The last pinion shaft in a robot wrist's gear train takes its torque from a wheel mounted on it and drives the wheel that tilts the tool. Along its axis, from the end face of the inner bearing, two taper roller bearings of 25 × 47 × 15 mm sit at 0 to 15 and 89 to 104 mm. The driven wheel has module 4, 55 teeth with a profile shift of −0.45, and lies at 18 to 61 mm, at a centre distance of 136 mm. The incoming wheel, 187 mm across, has a 32 mm bore and takes 63 to 86 mm, with an 8 mm keyway. The shaft carries 330 Nm continuously and 804 Nm at peak, reversing, at 85 rpm in oil. Production is 400 a year.

The centre distance gives 2 × 136 / 4 − 55 = 13 teeth. So few would be undercut, so the profile is shifted by +0.45, which also matches the wheel's −0.45.

Cut as one piece with the shaft, the pinion needs no joint of its own. I take 16MnCr5: turned, hobbed, case-hardened and ground. The teeth are 46 mm long, which covers the wheel's 43 mm with a little over at each end. Both neighbouring diameters are 32 mm, below the 45.6 mm root, so the hob runs clear.

The incoming wheel is shrunk on with 0.06 mm of interference. At about 187 MPa it grips 0.12 × 187 × π × 32² × 23 / 2 = 830 Nm, less about a twelfth for the keyway. That is over twice the continuous torque, and the key takes the rest at peak. The keyway is 4 mm deep, and at peak the shaft there sees about 133 MPa in torsion.

The part in FreeCAD (millimetres):

```python
"""Axis 5 second shaft. It lies along Z, with the end face of the inner bearing at z = 112."""

import math
import FreeCAD as App
import Part
from FreeCAD import Vector

BEARING_PRESS = 0.025
SHRINK = 0.06  # onto a ground shaft whose wheel goes on warm


def polar(r, angle, z=0):
    return Vector(r * math.cos(math.radians(angle)), r * math.sin(math.radians(angle)), z)


def stepped(outside, lead):
    """The half section of a turned piece, from steps (diameter, from, to), with a lead-in on each outer corner."""
    corners = [Vector(d / 2, 0, z) for d, a, b in outside for z in (a, b)]
    corners += [Vector(0, 0, outside[-1][2]), Vector(0, 0, outside[0][1])]
    section = []
    for before, here, after in zip(corners[-1:] + corners, corners, corners[1:] + corners[:1]):
        a, b = before - here, after - here
        if here.x and a.cross(b).y > 0:
            section += [here + v.normalize() * lead for v in (a, b)]
        else:
            section.append(here)
    return Part.Face(Part.makePolygon(section + section[:1]))


def tooth_gaps(module, teeth, shift, backlash, low, high):
    """What the hob takes from a blank: 20 degree involute teeth, the first one on +X."""
    pressure = math.radians(20)
    base = module * teeth / 2 * math.cos(pressure)
    tip = module * (teeth + 2 + 2 * shift)
    root, top = (tip - 4.5 * module) / 2, tip / 2 + 0.1
    middle = 0.55 * base + 0.45 * top

    def involute(angle):
        return math.tan(angle) - angle

    def half(r):
        thickness = (math.pi / 2 + 2 * shift * math.tan(pressure) - backlash / module) / teeth
        return math.degrees(thickness + involute(pressure) - involute(math.acos(min(base / r, 1))))

    edges = []
    for k in range(teeth):
        here, ahead = 360 * k / teeth, 360 * (k + 1) / teeth
        rising = [polar(r, here - half(r), low) for r in (base, middle, top)]
        falling = [polar(r, here + half(r), low) for r in (top, middle, base)]
        foot_in = polar(root, here - half(base), low)
        foot_out = polar(root, here + half(base), low)
        edges += [
            Part.LineSegment(foot_in, rising[0]).toShape(),
            Part.Arc(*rising).toShape(),
            Part.LineSegment(rising[2], falling[0]).toShape(),
            Part.Arc(*falling).toShape(),
            Part.LineSegment(falling[2], foot_out).toShape(),
            Part.LineSegment(foot_out, polar(root, ahead - half(base), low)).toShape(),
        ]
    toothed = Part.Face(Part.Wire(edges)).extrude(Vector(0, 0, high - low))
    return Part.makeCylinder(top + 1, high - low, Vector(0, 0, low)).cut(toothed)


GEAR_KEY = (8, 7, 22)  # DIN 6885 A


def key_seat(x, z, width, height, length):
    r, reach = width / 2, (length - width) / 2
    a, b = Vector(x, -r, z - reach), Vector(x, -r, z + reach)
    c, d = Vector(x, r, z + reach), Vector(x, r, z - reach)
    slot = Part.Wire([
        Part.LineSegment(a, b).toShape(),
        Part.Arc(b, Vector(x, 0, z + length / 2), c).toShape(),
        Part.LineSegment(c, d).toShape(),
        Part.Arc(d, Vector(x, 0, z - length / 2), a).toShape(),
    ])
    return Part.Face(slot).extrude(Vector(height, 0, 0))


WHEEL_FLOOR = 127
COVER_BEARING_Y = 201
MODULE, TEETH, SHIFT, BACKLASH = 4, 13, 0.45, 0.015
TIP = MODULE * (TEETH + 2 + 2 * SHIFT)
KEY_AT = 187.5
STEPS = [
    (25 + BEARING_PRESS, WHEEL_FLOOR - 15, WHEEL_FLOOR),
    (32, WHEEL_FLOOR, 129),
    (TIP, 129, 175),
    (32 + SHRINK, 175, COVER_BEARING_Y),
    (25 + BEARING_PRESS, COVER_BEARING_Y, COVER_BEARING_Y + 15),
]

pinion = stepped(STEPS, lead=0.5).revolve(Vector(0, 0, 0), Vector(0, 0, 1), 360)
pinion = pinion.cut(tooth_gaps(MODULE, TEETH, SHIFT, BACKLASH, 129, 175))
pinion = pinion.cut(key_seat(32 / 2 - 4, KEY_AT, *GEAR_KEY))

result = pinion.removeSplitter()
Part.show(result)
```
